We need the left wall of a delivery robot's frame. It joins base, bridges and tray, and holds the pivot of the wheel's rocker, which loads it with up to 520 N. Origin at the robot's centre on the floor, y rearward, left is −x, mm.

The upright wall must stay between x −86 (battery) and −102 (rocker). It meets:
- base plate, top z 40: M5 (−108, −38), (−108, 30); slots at x −94.5, y −70 to −56 and 43 to 57
- front bridge, top z 99: M5 (−117, −140), castor M6 (−117, −120), (−117, −160)
- rear bridge, top z 134: M5 (−117, 117), (−117, 163), buffer M4 (−117, 140)
- tray, underside z 184: M6 posts (−110, ±63.5), (−123, 152)
- contactor, on z 184: M4 (−122, −28), (−122, 44)
- stop pillar, top z 181: M4 (−117, −48)
- pivot shaft, 12 mm: y 80, z 100
- relay M4: y −26 and 46, z 153
- two 14 mm grommets: (y 88, z 153), (y 128, z 163)
- drive motor's lead, 5 mm: loops in and out through the wall between (y 0, z 82) and (y −37, z 109), and swings with the rocker, up to 7.4 mm up or down at the first point and 10.8 mm at the second

Indoor use, 1,000 a year.

The wall needs flanges at four heights, so I cut a single 3 mm S235 blank and bend them all outward. The battery's side stays flat, and there is nothing to weld.

The wall stands from x −93 to −96, clear of both battery and rocker. Its top flange runs the full length and reaches x −141, to carry posts, contactor and stop pillar. Separate seats lie on the two bridges at z 99 and z 134, and two short feet stand on the base. Between the feet and the seats, tabs reach down through the base plate's slots and set the wall's place before its feet are screwed down.

The M5 and M6 holes, and those for the contactor, are sized for clinch nuts, since 3 mm gives an M6 thread only three turns. The pivot hole is 12 mm; 520 N on 12 × 3 mm is 14 MPa. Two rounded windows in the wall save about 0.15 kg; the larger one also lets the motor's lead through, so it must stay open. As drawn it is a little too low: the lead comes out at only 14° to the wall, which puts its upper side 7 mm above its middle, so at the rocker's upper stop it reaches z 109 + 11 + 7 = 127 and rubs on the window's top edge at z 126. That edge must rise to z 130.

CAD program (build123d, mm):

```python
"""Left wheel plate."""

from build123d import *

SIDES = (-1, 1)
ON_END = (Align.CENTER, Align.CENTER, Align.MIN)
CLEAR = {2: 2.4, 3: 3.4, 4: 4.5, 5: 5.5, 6: 6.6}
CLINCH = {3: (4.2, 6.3, 1.5), 4: (5.4, 7.9, 2), 5: (6.4, 8.7, 2), 6: (8.7, 11, 4)}  # shank, body, height


def both(x, y):
    return [(s * x, y) for s in SIDES]


def corners(x, y, about=(0, 0)):
    return [(about[0] + s * x, about[1] + e * y) for s in SIDES for e in SIDES]


POST_XY = (110, 63.5)
REAR_POST_XY = (123, 152)
POSTS = corners(*POST_XY) + both(*REAR_POST_XY)
CASTER_X = 85
CASTER_Y = 140
CASTER_H = 95
CASTER_HOLES = (32, 20)
STEEL_T, BRIDGE_T = 3, 4
BASE_Z = 36
BASE_T = 4
FLOOR_Z = BASE_Z + BASE_T
WEB_X, FRAME_TOP, FRAME_END = 93, 184, 171
SHELF_Z = CASTER_H + BRIDGE_T
REAR_BRIDGE_Z = 130
REAR_SHELF_Z = REAR_BRIDGE_Z + BRIDGE_T
HORN_Y = 106
SEAT_OUT = 130
FLANGE_OUT = 141
FOOT_X, FOOT_END, FEET = 108, 115, [(-53, -23), (20, 40)]
TABS = [(-70, -56), (43, 57)]
WEB_GROMMETS = [(88, 153), (128, 163)]  # for the driver's leads, and for the release switch's
PIVOT_Y, PIVOT_Z = 80, 100
ARM_X = CASTER_X + CASTER_HOLES[0]
PIVOT_D = 12
PILLAR_Y = -48
TAIL_BUFFERS = both(ARM_X, CASTER_Y)
UNIT_HOLES = both(36, 0)
FLANGE_UNIT = (122, 8)
RELAY_YZ = (10, 153)
GROMMET = (11, 14, 18)
FRAME_FEET = [p for ends in FEET for p in both(FOOT_X, sum(ends) / 2)]
BRIDGE_SCREWS, REAR_BRIDGE_SCREWS = both(ARM_X, -CASTER_Y), corners(ARM_X, 23, (0, CASTER_Y))
FLANGE_SCREWS = [p for dy, _ in UNIT_HOLES for p in both(FLANGE_UNIT[0], FLANGE_UNIT[1] + dy)]
RELAY_SCREWS = [(RELAY_YZ[0] + dy, RELAY_YZ[1]) for dy, _ in UNIT_HOLES]


def side_view(x=0):
    return Plane.YZ.offset(x)


def front_view(y=0):
    """Sketch x and y are the product's x and z; the normal points to the front."""
    return Plane.XZ.offset(-y)


def bent(points, thick, inner=None):
    """The section of a bent strip along a middle line; the inner radius is one thickness unless it is given."""
    with BuildSketch() as section:
        with BuildLine():
            FilletPolyline(*points, radius=(inner or thick) + thick / 2)
        trace(line_width=thick)
    return section.sketch


def on_right(spots):
    return [p for p in spots if p[0] > 0]


def make_right_wheel_plate():
    """Its front seat lies on the castor bridge; the rear one stands higher, over the rocker's castor."""
    t, mid = STEEL_T, WEB_X + STEEL_T / 2
    low, high, front_horn, rear_horn = FLOOR_Z + 2 * t, FRAME_TOP - 2 * t, SHELF_Z + 2 * t, REAR_SHELF_Z + 2 * t
    (front_tab, rear_tab), (front_foot, rear_foot), lobe, relief = TABS, FEET, HORN_Y - 5, low + 1.5
    with BuildPart() as plate:
        with BuildSketch(side_view(WEB_X)) as web:
            Polygon((-FRAME_END, high), (-FRAME_END, front_horn), (-HORN_Y, front_horn), (-HORN_Y, front_horn + 4), (-lobe, front_horn + 4), (-lobe, 72), (front_tab[0], 58),
                    (front_tab[0], BASE_Z), (front_tab[1], BASE_Z), (front_tab[1], relief), (front_foot[0], relief), (front_foot[0], low), (front_foot[1], low), (front_foot[1], relief),
                    (rear_foot[0], relief), (rear_foot[0], low), (rear_foot[1], low), (rear_foot[1], relief), (rear_tab[0], relief), (rear_tab[0], BASE_Z), (rear_tab[1], BASE_Z),
                    (rear_tab[1], FLOOR_Z + 1), (70, low), (70, 66), (lobe, 84), (lobe, rear_horn + 4), (HORN_Y, rear_horn + 4), (HORN_Y, rear_horn), (FRAME_END, rear_horn), (FRAME_END, high), align=None)
            fillet([v for v in web.vertices() if any(abs(v.Y - horn - 4) < 0.01 for horn in (front_horn, rear_horn))], 2)
            chamfer(web.vertices().group_by(Axis.Y)[0], 1)
            with Locations((-14, 96)):
                RectangleRounded(80, 60, 14, mode=Mode.SUBTRACT)
            with Locations((-118, 142)):
                RectangleRounded(60, 34, 12, mode=Mode.SUBTRACT)
            for spots, d in (([(PIVOT_Y, PIVOT_Z)], PIVOT_D), (WEB_GROMMETS, GROMMET[1]), (RELAY_SCREWS, 4)):
                with Locations(*spots):
                    Circle(d / 2, mode=Mode.SUBTRACT)
        extrude(amount=t)
        flanges = [(FLOOR_Z, low + 1, FOOT_END, ends) for ends in FEET]
        flanges += [(FRAME_TOP - t, high - 1, FLANGE_OUT, (-FRAME_END, FRAME_END)), (SHELF_Z, front_horn + 1, SEAT_OUT, (-FRAME_END, -HORN_Y)), (REAR_SHELF_Z, rear_horn + 1, SEAT_OUT, (HORN_Y, FRAME_END))]
        for z, root, out, (start, end) in flanges:
            extrude(front_view(start) * bent([(mid, root), (mid, z + t / 2), (out, z + t / 2)], t), amount=end - start, dir=(0, 1, 0))
        chamfer(plate.edges().filter_by(Axis.Z).group_by(Axis.X)[-1], 8)
        holes = [(FLOOR_Z, FRAME_FEET, CLINCH[5][0]), (SHELF_Z, corners(ARM_X, CASTER_HOLES[1], (0, -CASTER_Y)), CLINCH[6][0]), (SHELF_Z, BRIDGE_SCREWS, CLINCH[5][0]),
                 (REAR_SHELF_Z, REAR_BRIDGE_SCREWS, CLINCH[5][0]), (FRAME_TOP - t, POSTS, CLINCH[6][0]), (FRAME_TOP - t, FLANGE_SCREWS, CLINCH[4][0]), (FRAME_TOP - t, [(ARM_X, PILLAR_Y)], CLEAR[4]),
                 (REAR_SHELF_Z, TAIL_BUFFERS, CLEAR[4])]
        for z, spots, d in holes:
            with Locations(*[(x, y, z) for x, y in on_right(spots)]):
                Cylinder(d / 2, t, align=ON_END, mode=Mode.SUBTRACT)
    return plate.part


with BuildPart() as plate:
    add(make_right_wheel_plate())
    mirror(about=Plane.YZ, mode=Mode.REPLACE)

result = plate.part
```
